This plate joins a gripper to a robot tool changer and turns eight air lines outward. Datum: centre of the top face.

A steel lock ring, 116.985 × 15 mm, lies flush in the top. On a 102 circle, six M8 × 25 screws from below (from 50° in 60° steps, 22 kN each) and a 10 × 28 dowel at 20°, sunk 1 mm, hold it. Eight rubber seals with 14.6 × 7 stems and 19.5 flanges stand on a 150 circle at 0, ±20, ±40, 140, 160 and 180°, each feeding a 3/8 NPT fitting at the rim. Signal boxes seat 74 mm out at 90 and 270°, each with M4 screws entering 11 mm at ±41.5, 8.5 and 26 down, and 4 mm pins entering 6 mm at 17 down. Grippers fit ISO 9409-1-125-6-M10, inside the boxes.

Loads: 12 kN pull, 790 N m (triple in stops), 7 bar. Limits: 200 across, 40 thick, 1.5 kg. 1,000 a year.

The mass limit calls for aluminium: about 0.45 l gives 1.3 kg. Each M8 head presses with 22,000 N on 76 mm², 289 MPa, which is over 6061's yield, so it is 7075-T6.

The body is turned from bar, with the ring's recess and the top face cut in one chucking so that they run true. Flats, ports and holes are then milled and drilled, and the part is anodised.

The 174 mm rim leaves 2.25 mm outside the seal flanges. Its 34 mm thickness is an 8 mm seal seat, 5.1 mm of wall, a 16.75 mm port and 4.1 mm of wall. Seal seats are plain 14 mm bores, so the stems grip by squeeze. The 10 mm air passages sit 1 mm further in than the seals, to stay more open beside a tight fitting's tip.

The dowel's 9.98 mm hole continues as a 9.8 mm vent. A 146 mm boss, 2 mm high, takes the gripper and ends 1 mm inside the flats. Two small round-ended notches are cut in the rim's top edge.

CAD program (build123d, mm):

```python
"""Body."""

from math import cos, radians, sin
from build123d import *

BODY_D, RIM_T, FLAT_Y, EDGE = 174, 34, 74, 0.3
BORE_D, CONE_D, CONE_DEPTH = 80, 88, 21  # the bore is the H7 recess of ISO 9409-1-125-6-M10
NOTCH_W, NOTCH_L, NOTCH_DEPTH, NOTCH_ANGLES = 3, 3, 5, (-52, 52)
RACE_D, RACE_T = 117, 15
RACE_PCD = 102
RACE_SCREW_ANGLES = range(50, 360, 60)
DOWEL_ANGLE = 20
DOWEL_SUNK = 1
DOWEL_L, DOWEL_HOLE = 28, 9.98  # pressed into the body; the pilot hole goes through as a vent
RACE_SCREW_CLEAR, HEAD_ROOM_D, HEAD_ROOM_DEPTH = 8.5, 14, 10.3
BOSS_D, BOSS_H, BORE_LEAD = 146, 2, 1
BODY_T = RIM_T + BOSS_H
TOOL_PCD, TOOL_SCREW_ANGLES = 125, range(30, 360, 60)
TOOL_PIN_D, TOOL_PIN_DEPTH, TOOL_PIN_ANGLE = 10, 12, 240
REAM_PILOT, REAM_RUNOUT = 9.8, 1.5
TOOL_TAP = (10, 1.5, 8.5, 17, 19.5)
MODULE_TAP = (4, 0.7, 3.3, 13, 15.5)
PORT_TAP = (16.75, 25.4 / 18, 25.4 * 37 / 64, 15.5, 18.5)
AIR_PCD, AIR_ANGLES = 150, (180, 160, 140, 40, 20, 0, -20, -40)
PORT_DEPTH, PORT_MOUTH, AIR_D = 21.5, 18.4, 10
PASSAGE_PCD, PASSAGE_DEPTH = 148, 24  # set inward, away from the tip of a tight fitting
SEAT_D, SEAT_DEPTH = 14, 8
FIXING_X = (-41.5, 41.5)
UPPER_SCREW_Z = -8.5
LOWER_SCREW_Z = -26
UPPER_SCREWS = [(x, UPPER_SCREW_Z) for x in FIXING_X]
MODULE_SCREWS = UPPER_SCREWS + [(x, LOWER_SCREW_Z) for x in FIXING_X]
MODULE_PIN_Z = -17
MODULE_PIN_PILOT = 3.8
MODULE_PIN_FREE = 4.05
MODULE_PIN_ROOM = 7
MODULE_PINS = [(x, MODULE_PIN_Z) for x in FIXING_X]


def circle_points(d, angles):
    return [(d / 2 * cos(radians(a)), d / 2 * sin(radians(a))) for a in angles]


def tapped(tap):
    """The room of a blind tapped hole, from z = 0 down."""
    major, _, drill, thread_depth, drill_depth = tap
    with BuildPart(mode=Mode.PRIVATE) as hole:
        for d, depth in ((major, thread_depth), (drill, drill_depth)):
            Cylinder(d / 2, depth, align=(Align.CENTER, Align.CENTER, Align.MAX))
    return hole.part


port, tool_hole, module_hole = tapped(PORT_TAP), tapped(TOOL_TAP), tapped(MODULE_TAP)
with BuildPart() as body:
    with BuildSketch(Plane.XZ) as section:
        Polygon((RACE_D / 2, 0), (RACE_D / 2, -RACE_T), (CONE_D / 2, -RACE_T), (BORE_D / 2, -CONE_DEPTH),
                (BORE_D / 2, BORE_LEAD - BODY_T), (BORE_D / 2 + BORE_LEAD, -BODY_T), (BOSS_D / 2, -BODY_T),
                (BOSS_D / 2, -RIM_T), (BODY_D / 2, -RIM_T), (BODY_D / 2, 0), align=None)
        recess, boss, rim = section.vertices().group_by(Axis.X)[-3:]
        chamfer([recess.sort_by(Axis.Y)[-1], boss.sort_by(Axis.Y)[0], *rim], EDGE)
    revolve(axis=Axis.Z)
    # Two module flats
    for flat in (Plane.XZ.offset(FLAT_Y), Plane.XZ.rotated((0, 0, 180)).offset(FLAT_Y)):
        split(bisect_by=flat, keep=Keep.BOTTOM)
        with Locations(flat), Locations(*MODULE_SCREWS):
            add(module_hole, mode=Mode.SUBTRACT)
        with Locations(flat), Locations(*MODULE_PINS):
            CounterBoreHole(MODULE_PIN_PILOT / 2, MODULE_PIN_FREE / 2, MODULE_PIN_ROOM, MODULE_PIN_ROOM + REAM_RUNOUT)
    # Rim notches
    with BuildSketch():
        for angle in NOTCH_ANGLES:
            with PolarLocations(BODY_D / 2, 1, angle):
                SlotOverall(2 * NOTCH_L, NOTCH_W)
    extrude(amount=-NOTCH_DEPTH, mode=Mode.SUBTRACT)
    # Air: bushing seat, axial passage, radial port
    with Locations(*circle_points(AIR_PCD, AIR_ANGLES)):
        Hole(SEAT_D / 2, SEAT_DEPTH)
    with Locations(*circle_points(PASSAGE_PCD, AIR_ANGLES)):
        Hole(AIR_D / 2, PASSAGE_DEPTH)
    with Locations(*[Rot(Z=a) * Pos(BODY_D / 2, 0, -PORT_DEPTH) * Rot(Y=90) for a in AIR_ANGLES]):
        add(port, mode=Mode.SUBTRACT)
        CounterSinkHole(PORT_TAP[2] / 2, PORT_MOUTH / 2, PORT_TAP[3], 90)
    # Race dowel
    with PolarLocations(RACE_PCD / 2, 1, DOWEL_ANGLE):
        CounterBoreHole(REAM_PILOT / 2, DOWEL_HOLE / 2, DOWEL_SUNK + DOWEL_L)
    # Underside: race screws, tool screws, tool dowel
    underside = Pos(Z=-BODY_T) * Rot(X=180)
    with Locations(*circle_points(RACE_PCD, RACE_SCREW_ANGLES)), Locations(underside):
        CounterBoreHole(RACE_SCREW_CLEAR / 2, HEAD_ROOM_D / 2, HEAD_ROOM_DEPTH)
    with Locations(*circle_points(TOOL_PCD, TOOL_SCREW_ANGLES)), Locations(underside):
        add(tool_hole, mode=Mode.SUBTRACT)
    with PolarLocations(TOOL_PCD / 2, 1, TOOL_PIN_ANGLE), Locations(underside):
        CounterBoreHole(REAM_PILOT / 2, TOOL_PIN_D / 2, TOOL_PIN_DEPTH, TOOL_PIN_DEPTH + REAM_RUNOUT)

result = body.part
```
